- Purpose: a wall between the busbar terminals of neighbouring phases at the back of a 690 V circuit breaker's cradle. A dropped tool or washer must not bridge them.
- Datum: the rear face of the cradle's insulating wall, at mid-height between the two rows of terminals.
- Terminals: copper, 60 mm wide at 95 mm pitch, so 35 mm lies between them. They are 15 mm thick, centred 50 mm above and below the datum, and end 50 mm behind the wall.
- Moulded bosses surround the terminals. They leave a channel 23 mm wide between phases, and reach 67.5 mm above and below the datum.
- The barrier stands on the wall in the middle of that channel, and may not reach further back than the terminals.
- In the middle of the channel the wall has two blind holes, 3.7 mm wide and 15 mm deep, for 4.2 mm tapping screws. They lie 80 mm above and below the datum.
- No working load, only knocks while busbars are bolted on.
- Indoors, 40 °C and warm copper nearby; it must not keep burning after a flame.
- 6,000 a year.

Knocks and fire decide the material: flame-retardant polycarbonate is tough and insulates. At 6,000 a year I mould foot and blade in one piece.

The blade reaches 50 mm from the wall, level with the terminals' ends. It keeps a tool that falls on the terminals from bridging them, but not one that strikes across their ends, since it stands out by nothing there. It may reach no further back, so busbars must be bolted on only with both rows of terminals dead and locked off. No barrier within that limit can guard the ends, so I put the choice to the lead engineer: accept this gap, or allow a blade 10 mm longer, which would hold a straight tool that touches one phase at least 12 mm off the next. The rule of dead terminals stands either way. The blade is 148 mm high and so overlaps the outer faces of both rows by about 16 mm. It is 2.8 mm thick at the root and 2.0 at its edge, through draft of half a degree a side. That leaves 16 mm of air to each terminal. The root has a radius of 1 mm against cracking when the blade is pushed sideways, and the free corners are rounded by 8 mm.

The foot is 16 mm wide and 3 mm thick, and fits the 23 mm channel with 3.5 mm to spare on each side. Its two screw holes lie 80 mm above and below the middle. There they are beyond the bosses and the blade, so a screwdriver reaches them straight from behind.

The model, in CadQuery:

```python
"""Phase barrier. Between two poles' terminals; y = 0 lies on the wall's rear face, and z = 180 is mid-height between the two rows."""

import cadquery as cq

DRAFT = 0.5
CLEAR = {3: 3.4, 4: 4.5, 5: 5.5, 6: 6.6, 8: 9, 10: 11}
WALL_Y, WALL_T = 340, 8
TERMINAL_Y = (322, 398)
BARRIER_SCREW_ZS = (100, 260)
BARRIER_FOOT = (16, 3)

(low, high), (wide, t) = BARRIER_SCREW_ZS, BARRIER_FOOT
middle = (low + high) / 2
depth = TERMINAL_Y[1] - WALL_Y - WALL_T

foot = (
    cq.Workplane("ZX", origin=(0, 0, middle))
    .slot2D(high - low + wide, wide)
    .extrude(t, taper=1)
)

blade = (
    cq.Workplane("ZX", origin=(0, t, middle))
    .rect(high - low - 12, 2.8)
    .extrude(depth - t, taper=DRAFT)
    .edges("|X and >Y")
    .fillet(8)
)

screw_holes = (
    cq.Workplane("ZX")
    .pushPoints([(low, 0), (high, 0)])
    .circle(CLEAR[4] / 2)
    .extrude(t)
)

# The root of the blade is rounded into the foot
piece = (
    foot.union(blade)
    .edges(cq.selectors.BoxSelector((-2, t - 0.1, low + 5), (2, t + 0.1, high - 5)))
    .fillet(1)
    .cut(screw_holes)
)

result = piece
```
